- Grips the outer ring of a lifting bearing from below and draws it up against a plate. It carries the full upward force, 94 N.
- All positions are from the bearing's axis and top face, toward the slide.
- Ring: 78 mm outside, 72.8 inside, 10 high. Its width varies slightly, and it must be held without play.
- Plate: underside at height 0, 50 wide, with countersunk holes for two M4 x 12 screws at 39, 20 either side of centre; 4 thick.
- Slide's table: front face at 44.
- Inside the ring a snap ring turns, 63.1 mm across.
- The whole group travels 30 mm.
- 120 a year; dry hall.

A plain block the height of the ring would either leave the ring loose or miss the plate. This one works as a strap clamp. A heel 1.5 mm wide touches the plate, the rest of the top stays 0.2 mm below it, and the screws between them draw the lip up until the ring is tight.

It is milled from 6061-T6, with outline, seat and threads in one set-up, then turned over and faced to height. The block runs from 31.5 to 43 mm from the axis and so clears the slide's table by 1 mm.

The seat follows the ring's 78 mm outside. Below it the lip is 4.5 mm thick and reaches in to 36.5 mm radius. It holds 2.5 mm of the outer ring and stays clear of the inner ring and the snap ring.

The M4 threads are 10 mm deep, and the screws use about 8 mm of them.

CAD program (build123d, mm):

```python
"""Bearing clamp. A strap clamp: its heel bears on the plate, and its lip draws the lift bearing's outer ring up against it.

The bearing's axis stands at x = 94, y = 0 and its top face at z = 145.5; the slide lies toward -x."""

from build123d import *

PITCH = {3: 0.5, 4: 0.7, 5: 0.8, 6: 1, 14: 2}  # metric coarse threads
BEARINGS = {"688": (8, 16, 5), "698": (8, 19, 6), "608": (8, 22, 7), "3000": (10, 26, 12), "6903": (17, 30, 7), "6804": (20, 32, 7), "61812": (60, 78, 10)}
MOUTH = 0.3  # chamfer of small holes
SPINDLE_X = 94
SLIDE_W = 50
YOKE_Z = 137.5
YOKE_T = 8
PLATE_Z = YOKE_Z + YOKE_T
RING_Z = PLATE_Z - BEARINGS["61812"][2]
PLATE_BITE_R = 36.5
PLATE_Y = 20
CLAMP_SCREWS = [(55, s * PLATE_Y) for s in (-1, 1)]
CLAMP_X, CLAMP_END, CLAMP_Z, CLAMP_GAP, CLAMP_HEEL, CLAMP_TAP = 51, 62.5, 131, 0.2, 1.5, (4, 10)
UP = (Align.CENTER, Align.CENTER, Align.MIN)
DOWN = (Align.CENTER, Align.CENTER, Align.MAX)
CUT = Mode.SUBTRACT


def drill_depth(size, depth):
    return depth + 1.7 * PITCH[size]


def tapped(size, depth):
    """Blind tapped holes at the current places."""
    CounterSinkHole(size / 2, size / 2 + MOUTH, depth, 90)
    Cylinder((size - PITCH[size]) / 2, drill_depth(size, depth), align=DOWN, mode=CUT)


top = PLATE_Z - CLAMP_GAP
with BuildPart() as clamp:
    with Locations((CLAMP_X, 0, CLAMP_Z)):
        Box(CLAMP_END - CLAMP_X, SLIDE_W, top - CLAMP_Z, align=(Align.MIN, Align.CENTER, Align.MIN))
        Box(CLAMP_HEEL, SLIDE_W, PLATE_Z - CLAMP_Z, align=(Align.MIN, Align.CENTER, Align.MIN))
    with Locations((SPINDLE_X, 0, RING_Z)):
        Cylinder(BEARINGS["61812"][1] / 2, top - RING_Z, align=UP, mode=CUT)
        Hole(PLATE_BITE_R)
    with Locations(*[(x, y, top) for x, y in CLAMP_SCREWS]):
        tapped(*CLAMP_TAP)

result = clamp.part
```
